Design the small gear that turns a robot's head. Its datum is the end of an upright motor shaft, z up.

The shaft is 5.4 mm across with two flats 3.7 mm apart. It stands 8.8 mm out of the motor and has a 1.75 mm screw hole in its end. A deck lies at z −6.6, and the space above is free to z 12.

The mating gear is acetal: 72 teeth, module 0.8, 20° pressure angle, profile shift −0.4. It is 6 mm wide, from z 2.4 to 8.4, and its axis is 33.6 mm away. We want a 6:1 reduction.

The shaft runs at up to 180 rpm, in either direction. The most torque comes when someone forces the head: 0.083 N m. 10,000 a year, greased once at assembly.

A 6:1 reduction from 72 teeth means 12 here. So few teeth would be undercut at the root; a profile shift of at least 0.3 avoids that. I use +0.4, which matches the gear's −0.4 and keeps the 33.6 mm centres.

PA6 is moulded to shape and wears better against acetal than acetal would on itself. At 0.083 N m the tooth force is 0.083 / 0.0048 = 17 N. That is 17 / (6 x 0.8 x 0.3) = 12 MPa at the root, which PA6 carries easily.

The teeth are 7 mm long and overlap the gear by 0.5 mm at each end. Below them an 8 mm hub holds a flatted socket, 5.8 mm deep with 0.12 mm of play. The screw's head sits inside the toothed part, on a 2 mm floor over the shaft's end, with about 1.8 mm of wall left under the tooth roots.

CAD program (build123d, mm):

```python
"""Pinion. About the end of the motor's shaft."""

import math
from build123d import *

X = Vector(1, 0, 0)
Z = Vector(0, 0, 1)
WALL = 2.0
RIB_DRAFT = 0.6
SMALL_CLEAR = 2.5
SMALL_WELL = 4.6
SHAFT_D, SHAFT_FLATS, SHAFT_LENGTH, SHAFT_SEAT, SHAFT_PLAY = 5.4, 3.7, 8.8, 5.8, 0.12
NECK_Z = 197.2
JOURNAL_LENGTH = 23
MODULE = 0.8
PINION_TEETH = 12
SHIFT = 0.4
GEAR_W = 6
GEAR_Z = NECK_Z - JOURNAL_LENGTH
DECK_Z = 157


def tan(degrees):
    return math.tan(math.radians(degrees))


def peg(start, way, length, d, draft=RIB_DRAFT):
    """A round post or cored hole, d across at its start, that widens along way by its draft."""
    plane = Plane(origin=start, z_dir=way)
    return Solid.make_cone(d / 2, d / 2 + length * tan(draft), length, plane) if draft else Solid.make_cylinder(d / 2, length, plane)


def flatted(plane, d, flats, length, draft=0):
    """A shaft end or its socket, with two flats."""
    with BuildPart() as key:
        with BuildSketch(plane):
            Circle(d / 2)
            Rectangle(2 * d, flats, mode=Mode.INTERSECT)
        extrude(amount=length, taper=-draft)
    return key.part


def shaft_seat(end):
    """The socket for a gearmotor's shaft, which ends at that z."""
    return flatted(Plane.XY.offset(end - SHAFT_SEAT), SHAFT_D + SHAFT_PLAY, SHAFT_FLATS + SHAFT_PLAY, SHAFT_SEAT)


def gear_face(teeth, shift, backlash=0.1):
    """Involute teeth of 20 degrees, the first on +x."""
    pitch = MODULE * teeth / 2
    base, tip, root = pitch * math.cos(math.radians(20)), pitch + MODULE * (1 + shift - 0.1 * (shift > 0)), pitch - MODULE * (1.25 - shift)

    def involute(r):
        return math.sqrt(max((r / base) ** 2 - 1, 0)) - math.acos(min(base / r, 1))

    def spot(r, k, flank):
        half = (MODULE * (math.pi / 2 + 2 * shift * tan(20)) - backlash) / (2 * pitch) + involute(pitch) - involute(r)
        return X.rotate(Axis.Z, 360 * k / teeth + flank * math.degrees(half)) * r

    start, edges = max(base, root), []
    for k in range(teeth):
        for flank in (-1, 1):
            edges.append(Edge.make_three_point_arc(*(spot(r, k, flank) for r in (start, (start + tip) / 2, tip))))
            edges += [Edge.make_line(spot(root, k, flank), spot(start, k, flank))] if start > root else []
        edges += [Edge.make_line(spot(tip, k, -1), spot(tip, k, 1)), Edge.make_line(spot(root, k, 1), spot(root, k + 1, -1))]
    return Face(Wire(edges))


def spot(place, point):
    return (place * Pos(point)).position


teeth_from = GEAR_Z - GEAR_W - 0.5 - DECK_Z - SHAFT_LENGTH
with BuildPart() as pinion:
    extrude(Pos(0, 0, teeth_from) * gear_face(PINION_TEETH, SHIFT), GEAR_W + 1, dir=Z)
    add(peg((0, 0, -SHAFT_SEAT), Z, SHAFT_SEAT + teeth_from, 8))
    add(shaft_seat(0), mode=Mode.SUBTRACT)
    add([peg((0, 0, 0), Z, 3, SMALL_CLEAR, 0), peg((0, 0, WALL), Z, 10, SMALL_WELL)], mode=Mode.SUBTRACT)

result = pinion.part
```
